A classroom robot's gripper has two jaws that must open and close together, though only the right one is driven. Design the right one. Datum: its pivot, finger forward along -x when shut, the other jaw at -y.

- Pivot: a fixed bush, 5 mm across and 3.5 mm long between two plates.
- The other jaw's pivot is 14 mm away at y = -14. It has to turn by the same angle the opposite way, and will get matching features.
- Drive: a link below the jaw pivots at (-2, 10.5) when shut, on an M3 screw free in the link. It pushes with up to 19 N.
- Swing: 47 degrees from shut to open.
- The tips meet at y = -7, at least 35 mm ahead of the pivot, and press with 2.2 N.
- It has to hold blocks and round things up to 40 mm across.
- 2,000 a year, indoors, with knocks.

The jaw has to be finger, gear and lever in one, all flat, so I laser-cut it from 3 mm acrylic. On a 3.5 mm bush that leaves 0.5 mm of end play.

Gear teeth carry the other jaw. Module 2 with seven teeth to the circle gives the 7 mm pitch radius, and teeth this coarse survive in acrylic. Only four are cut, which covers the 47 degree swing. The bore is 5.2 mm.

The finger is 39 mm long. Its face is hollow and toothed, so that when it swings open some part of it still faces the work squarely. That holds round work up to 45 mm. The weakest section is 4.4 mm deep, 20 mm from the pivot: 2.2 N x 19 mm on 9.7 mm³ is about 4 MPa. The finger deepens towards the hub to take knocks.

The lever is 8 mm wide with an M3 thread for the link's screw. A 3 mm radius eases the corner between lever and finger.

The part in FreeCAD (millimetres):

```python
"""Right jaw."""

import FreeCAD as App
import Part
from FreeCAD import Vector
from math import acos, atan2, cos, degrees, pi, radians, sin, tan

SHEET = 3
M3 = 3
CORNER = 3
ROD_W = 8
JAW_L = 39
JAW_TIP = 3.2
BUSH_D = 5
BUSH_PLAY = 0.2
JAW_MODULE, JAW_TEETH, JAW_PRESSURE, JAW_BACKLASH = 2, 7, 28, 0.3
JAW_ADDENDUM, JAW_DEDENDUM = 1.8, 2.2
JAW_BACK = [(-28, 4), (-17, 7), (0, 4.8)]
JAW_ROOT = (0, -2.5)  # the finger deepens towards its hub, to take a knock
JAW_FACE, SERRATION = [(-35, 0), (-31, 3), (-27, 5.5), (-22.5, 7.5), (-17.5, 8)], 1  # x and depth of each crest: the hollow cups round work up to 45 across
JAW_LEVER = (-2, 10.5)
JAW_Y = JAW_MODULE * JAW_TEETH / 2


def polar(radius, angle, start=(0, 0)):
    return Vector(start[0] + radius * cos(radians(angle)), start[1] + radius * sin(radians(angle)), 0)


def heading(a, b):
    return degrees(atan2(b[1] - a[1], b[0] - a[0]))


def plate(edges):
    return Part.Face(Part.Wire(edges)).extrude(Vector(0, 0, SHEET))


def holes(shape, diameter, *points):
    for x, y in points:
        shape = shape.cut(Part.makeCylinder(diameter / 2, SHEET + 2, Vector(x, y, -1)))
    return shape


def bar(start, end, width):
    r, a = width / 2, heading(start, end)
    right = polar(r, a - 90, start), polar(r, a - 90, end)
    left = polar(r, a + 90, end), polar(r, a + 90, start)
    return plate([
        Part.LineSegment(*right).toShape(),
        Part.Arc(right[1], polar(r, a, end), left[0]).toShape(),
        Part.LineSegment(*left).toShape(),
        Part.Arc(left[1], polar(r, a + 180, start), right[0]).toShape(),
    ])


def jaw_blank(teeth):
    """A right-hand jaw, shut: the finger points to -x, the other jaw lies at -y. teeth: pitches to the rear of the line of centres."""
    base, root, tip = JAW_Y * cos(radians(JAW_PRESSURE)), JAW_Y - JAW_DEDENDUM, JAW_Y + JAW_ADDENDUM
    involute = lambda r: tan(acos(base / r)) - acos(base / r)
    half = lambda r: degrees((pi * JAW_MODULE - JAW_BACKLASH) / (4 * JAW_Y) + involute(JAW_Y) - involute(max(r, base)))
    crests = [(x, depth - JAW_Y) for x, depth in JAW_FACE]
    grip = [p for a, b in zip(crests, crests[1:]) for p in (a, ((a[0] + b[0]) / 2, (a[1] + b[1]) / 2 + SERRATION))] + crests[-1:]
    finger = [(-JAW_L, JAW_TIP - JAW_Y), (-JAW_L, -JAW_Y), *grip, JAW_ROOT, *JAW_BACK[::-1]]
    points = [Vector(x, y, 0) for x, y in finger]
    parts = [plate(Part.makePolygon(points + points[:1]).Edges)]
    for k in teeth:
        flank = lambda r, s: polar(r, k * 360 / JAW_TEETH - 90 + s * half(r))
        parts.append(plate([
            Part.LineSegment(Vector(0, 0, 0), flank(base, -1)).toShape(),
            Part.Arc(flank(base, -1), flank(JAW_Y + 0.3, -1), flank(tip, -1)).toShape(),
            Part.LineSegment(flank(tip, -1), flank(tip, 1)).toShape(),
            Part.Arc(flank(tip, 1), flank(JAW_Y + 0.3, 1), flank(base, 1)).toShape(),
            Part.LineSegment(flank(base, 1), Vector(0, 0, 0)).toShape(),
        ]))
    return Part.makeCylinder(root, SHEET).multiFuse(parts)


jaw = jaw_blank((-1, 0, 1, 2)).fuse(bar((0, 0), JAW_LEVER, ROD_W)).removeSplitter().Solids[0]
corner = Vector(-ROD_W / 2, JAW_BACK[-1][1], SHEET / 2)
upright = [e for e in jaw.Edges if e.BoundBox.ZLength > SHEET / 2]
jaw = jaw.makeFillet(CORNER, [min(upright, key=lambda e: e.CenterOfMass.distanceToPoint(corner))])  # between finger and lever
jaw = holes(jaw, BUSH_D + BUSH_PLAY, (0, 0))
jaw = holes(jaw, M3, JAW_LEVER)

result = jaw
Part.show(result)
```
